- Left side member of a spraying quadcopter's frame; it joins three cross members and carries hinges, a landing leg and a battery guide. 20,000 a year.
- Datum: centre of the rear cross member's end, x along the beam, which climbs 10.9° forward.
- Cross members, 84 × 64 mm, butt on the inner face at x = 0 and 581. Outside each sits an arm hinge: four M6 on 66 × 44 mm, turned 18.9° from the beam, with a 42 mm cable way between.
- Middle cross member at x = 362: two M6, 22 mm apart.
- Landing leg at x = 109 and 451: two M5 each, 44 mm apart, with a plate of 74 × 24 × 4 mm behind the web.
- Battery guide round x = 451: four screws on 86 × 44 mm. Arm rests at x = 190 and 390: two M4 each, 52 mm apart.
- Cable bundles up to 14 mm run along the inside.
- Room: the tank stands 21 mm inboard of the outer face and 50 mm above the centreline.
- Load: 290 N of lift, 430 mm behind the rear joint and 520 mm outboard of it; at the front the same lift, 315 mm ahead of the joint and 590 mm outboard of it.

Everything bolts to one flat web and the cables want a trough, so this is a channel, open inward. Its section never changes, which makes it an extrusion in 6063-T6, sawn and drilled in a jig.

It is 91 mm high and 16 mm deep, which stays inside the room left by the tank. The web is 2.5 mm, enough to be clamped between hinge and cross member. At the legs, where no cross member backs it, the plates lead the moment out toward the flanges. The flanges are 5 mm, because metal far from the centreline does the bending work. The rear rotor puts in 290 N × 430 mm = 125 N m. On a section modulus of about 8,900 mm³ that is 14 MPa, and the 42 mm cable hole hardly changes it, since it lies round the neutral axis. The same lift also twists the beam's end with 290 N × 520 mm = 151 N m, and the front rotor, which stands further out, twists the other end with 290 N × 590 mm = 171 N m. An open channel is weak in twist, so the hinge's screws pass through the web into the cross member, which takes this moment in bending.

The ends are cut upright as installed, 44 mm beyond each cross member's centre, so they just cover the 84 mm ends. Pairs of 5.5 mm holes in the web take cable ties in an upper and a lower lane.

CAD program (CadQuery, mm):

```python
"""Left beam. x and z start at the brief's datum, but y starts at the aircraft's middle, so the datum lies at y = 149.5.

Constants such as FRONT, REAR and LEGS are places on the aircraft, x forward and z up from the ground.
"""

from math import atan2, cos, degrees, radians, sin, tan
import cadquery as cq

DRAFT = 1
FRONT, REAR = (335, 618), (-235, 508)  # x and z of the two cross beams
RAKE = degrees(atan2(FRONT[1] - REAR[1], FRONT[0] - REAR[0]))
SKEW = 8  # the fold axes lean forward, so that the folded arms stack
FRAME_Y, BEAM_H, BEAM_W, BEAM_T, BEAM_FLANGE, BEAM_OVER = 152, 91, 16, 2.5, 5, 44
WEB_Y = FRAME_Y - BEAM_T
CROSS_H = 64
MID_X = 120
MID_H = 34
MID_PORT = 11
WEB_WINDOW = (2, 42)  # place and size of the cable way behind each hinge
TIE_X, TIE_GAP, TIE_LANE = {1: (-90, 50, 230), -1: (-90, 50, 243)}, 14, 15  # an upper and a lower lane of cable ties in the side beams
SEAT_SCREWS = [(u, v) for u in (-33, 33) for v in (-22, 22)]
REST_U = 180
REST_SCREWS = (-36, -88)
SADDLE_H = 15
SADDLE_BOLT = 22
LEG_Y = FRAME_Y + SADDLE_H
LEGS = ((208, 11), (-128, -24))  # x on the side beam, lean
CELL_X = -183
CELL_Y = 70
CELL_H = 13
CELL_PAD = 1.5
FOOT_H = 13
CELL_TOP = REAR[1] + CROSS_H / 2 + CELL_PAD + CELL_H
SHOULDER_Z = CELL_TOP + FOOT_H - CELL_X * tan(radians(RAKE)) - CELL_Y * tan(radians(DRAFT))  # under the tank's upper half, at x = y = 0
MID_TOP = SHOULDER_Z + MID_X * tan(radians(RAKE)) - FOOT_H - CELL_H - CELL_PAD
BATTERY_X = 208
GUIDE_SCREWS = [(x, z) for x in (-43, 43) for z in (571, 615)]


def sind(angle):
    return sin(radians(angle))


def cosd(angle):
    return cos(radians(angle))


def tand(angle):
    return tan(radians(angle))


SIDES = (1, -1)


def beam_z(x):
    return REAR[1] + (x - REAR[0]) * tand(RAKE)


def seat_at(hinge, toward):
    """x toward the folded arm, y along the fold axis, z outward."""
    x, z = hinge
    return cq.Plane((x, FRAME_Y, z), (toward * cosd(SKEW), 0, -toward * sind(SKEW)), (0, 1, 0))


def leg_at(leg):
    """On the leg's axis between its saddles: x down the leg, z outward."""
    x, lean = leg
    return cq.Plane((x, LEG_Y, beam_z(x)), (sind(lean), 0, -cosd(lean)), (0, 1, 0))


BEAM_AT = cq.Plane((REAR[0], 0, REAR[1]), (cosd(RAKE), 0, sind(RAKE)), (0, -1, 0))  # x along the beam, y across it
BEAM_ENDS = (-BEAM_OVER / cosd(RAKE), (FRONT[0] - REAR[0] + BEAM_OVER) / cosd(RAKE))
MID_PORTS = [(MID_X, MID_TOP - MID_H / 2 + z) for z in (-MID_PORT, MID_PORT)]


def web_holes():
    """(diameter, along the beam, across it) of each hole in a side beam."""
    holes = []
    for seat in (seat_at(FRONT, -1), seat_at(REAR, 1)):
        holes += [(6.6, seat.toWorldCoords(p)) for p in SEAT_SCREWS]
        holes += [(WEB_WINDOW[1], seat.toWorldCoords((WEB_WINDOW[0], 0)))]
        holes += [(4.5, seat.toWorldCoords((REST_U, y))) for y in REST_SCREWS]
    holes += [(5.5, leg_at(leg).toWorldCoords((x, 0))) for leg in LEGS for x in (-SADDLE_BOLT, SADDLE_BOLT)]
    holes += [(6.6, cq.Vector(x, 0, z)) for x, z in MID_PORTS]
    holes += [(4.5, cq.Vector(BATTERY_X + x, 0, z)) for x, z in GUIDE_SCREWS]
    holes += [(5.5, cq.Vector(x, 0, beam_z(x) + lane * TIE_LANE + z * TIE_GAP / 2)) for lane in SIDES for x in TIE_X[lane] for z in SIDES]
    local = [(d, BEAM_AT.toLocalCoords(p)) for d, p in holes]
    return [(d, p.x, p.y) for d, p in local]


(start, end), lean = BEAM_ENDS, BEAM_H * tand(RAKE)
half, lip = BEAM_H / 2, FRAME_Y - BEAM_W
inner = half - BEAM_FLANGE

beam = (
    cq.Workplane("YZ", origin=(start - 20, 0, 0))
    .polyline([
        (WEB_Y, inner), (lip, inner), (lip, half), (FRAME_Y, half),
        (FRAME_Y, -half), (lip, -half), (lip, -inner), (WEB_Y, -inner),
    ])
    .close()
    .extrude(end - start + 40)
)
beam = beam.edges("|X").edges(">>Y[1]").fillet(1.5)
beam = beam.edges("|X").edges("<Y").fillet(1)
beam = beam.edges("|X").edges(">Y").fillet(3)

# upright ends
ends = (
    cq.Workplane("XZ")
    .polyline([(start - lean, -BEAM_H), (end - lean, -BEAM_H), (end + lean, BEAM_H), (start + lean, BEAM_H)])
    .close()
    .extrude(200, both=True)
)
beam = beam.intersect(ends)

holes = web_holes()
for d in sorted({hole[0] for hole in holes}):
    drills = (
        cq.Workplane("XZ", origin=(0, FRAME_Y, 0))
        .pushPoints([hole[1:] for hole in holes if hole[0] == d])
        .circle(d / 2)
        .extrude(BEAM_T + 1)
    )
    beam = beam.cut(drills)

result = beam
```
